A robot vacuum cleaner's sliding bumper is pushed out by two springs, one at each side; this is the right one, 100,000 a year. It sits on a flat boss with an ST2.2 screw, and a 2.2 mm peg 5.5 mm to the right of the screw. Measured from the screw's axis at the seat, the bumper's pad is centred 29.4 mm to the right and 5 mm up, and is 3 mm wide and 4 mm high. Its face lies 7.7 mm ahead of the screw at rest and moves 4 mm rearward in a collision. The spring must still press lightly at rest, and give no more than 2 N after 2.9 mm, where a switch trips. It works in household dust and damp, many times in every run.

The force is small and the stroke long for the space, so I use a thin cantilever: 0.2 mm full-hard stainless 301 strip, blanked and bent, which needs no plating against damp.

A flat foot, 10 × 11 mm, takes screw and peg in two 2.4 mm holes, so the spring can turn by 2° at most. The strip folds upright from the foot, and a blade 5.5 mm high runs out to the pad. It leans 7° forward, so the pad bends its tip by 1.5 mm at rest.

As it bends, the blade comes to bear on the pad's inner edge, 19.9 mm from the root. Its rate there is 3 × 190,000 × 0.00367 / 19.9³ = 0.27 N/mm. At the trip point it is bent 4.0 mm and gives 1.1 N. At full stroke it gives 1.35 N, and the root sees 1.35 × 19.9 / 0.0367 = 730 MPa, under the 965 MPa yield of full-hard 301. A 1.2 mm radius where the blade leaves the foot keeps a crack from starting there.

The lean allows for the play at the foot. Screw and peg each have 0.1 mm of play either way, only 5.5 mm apart, so the tip can swing back 1.0 mm, and tightening the screw turns it that way. With a lean of 5° the pad would bend the tip by only 0.7 mm, and the spring might not press at rest; with 7° it is still bent by 0.4 mm with the play against it. With the play the other way, the blade gives 1.3 N at the trip point and 1.6 N at full stroke, where the root sees 870 MPa, still under the yield.

The part in CadQuery (millimetres):

```python
"""Right leaf spring. The origin is a corner of the foot's underside, and the screw's axis stands at (6.5, 3); -x points ahead, +y to the right."""

import math
import cadquery as cq

SMALL_CLEAR = 2.4
LEAF_T = 0.2
LEAF_L = 22
LEAF_BEND = 7  # presses at rest even when the play of screw and peg lets the tip swing back
LEAF_ROOT_R = 1.2
LEAF_HOLES = [(6.5, 3), (6.5, 8.5)]


def tan(degrees):
    return math.tan(math.radians(degrees))


def at_angle(r, degrees, centre=(0, 0)):
    return centre[0] + r * math.cos(math.radians(degrees)), centre[1] + r * math.sin(math.radians(degrees))


t, r, top = LEAF_T, 4 * LEAF_T, 8
foot, knee, edge = 11, 12, 2.5
tip, back = at_angle(LEAF_L, 90 + LEAF_BEND, (0, knee)), at_angle(t, LEAF_BEND)
centre = (-r, knee - r * tan(LEAF_BEND / 2))  # of both arcs of the knee

# foot and upright wall
angle = (
    cq.Workplane("XZ")
    .moveTo(10, 0)
    .lineTo(10, t)
    .lineTo(t + r, t)
    .tangentArcPoint((t, t + r), relative=False)
    .lineTo(t, top)
    .lineTo(0, top)
    .lineTo(0, r + t)
    .tangentArcPoint((r + t, 0), relative=False)
    .close()
    .extrude(-foot)
)

# bent blade
blade = (
    cq.Workplane("XY", origin=(0, 0, edge - LEAF_ROOT_R))
    .moveTo(0, 10)
    .lineTo(t, 10)
    .lineTo(t, centre[1])
    .tangentArcPoint(at_angle(r + t, LEAF_BEND, centre), relative=False)
    .lineTo(tip[0] + back[0], tip[1] + back[1])
    .lineTo(*tip)
    .lineTo(*at_angle(r, LEAF_BEND, centre))
    .tangentArcPoint((0, centre[1]), relative=False)
    .close()
    .extrude(top - edge + LEAF_ROOT_R)
)

# space below the blade, rounded at its root
below = (
    cq.Workplane("XY", origin=(-9, foot, -9))
    .box(18, 30, 9 + edge, centered=False)
    .edges("|X and <Y and >Z")
    .fillet(LEAF_ROOT_R)
)

holes = (
    cq.Workplane("XY", origin=(0, 0, -1))
    .pushPoints(LEAF_HOLES)
    .circle(SMALL_CLEAR / 2)
    .extrude(2)
)

result = angle.union(blade).cut(below).cut(holes)
```
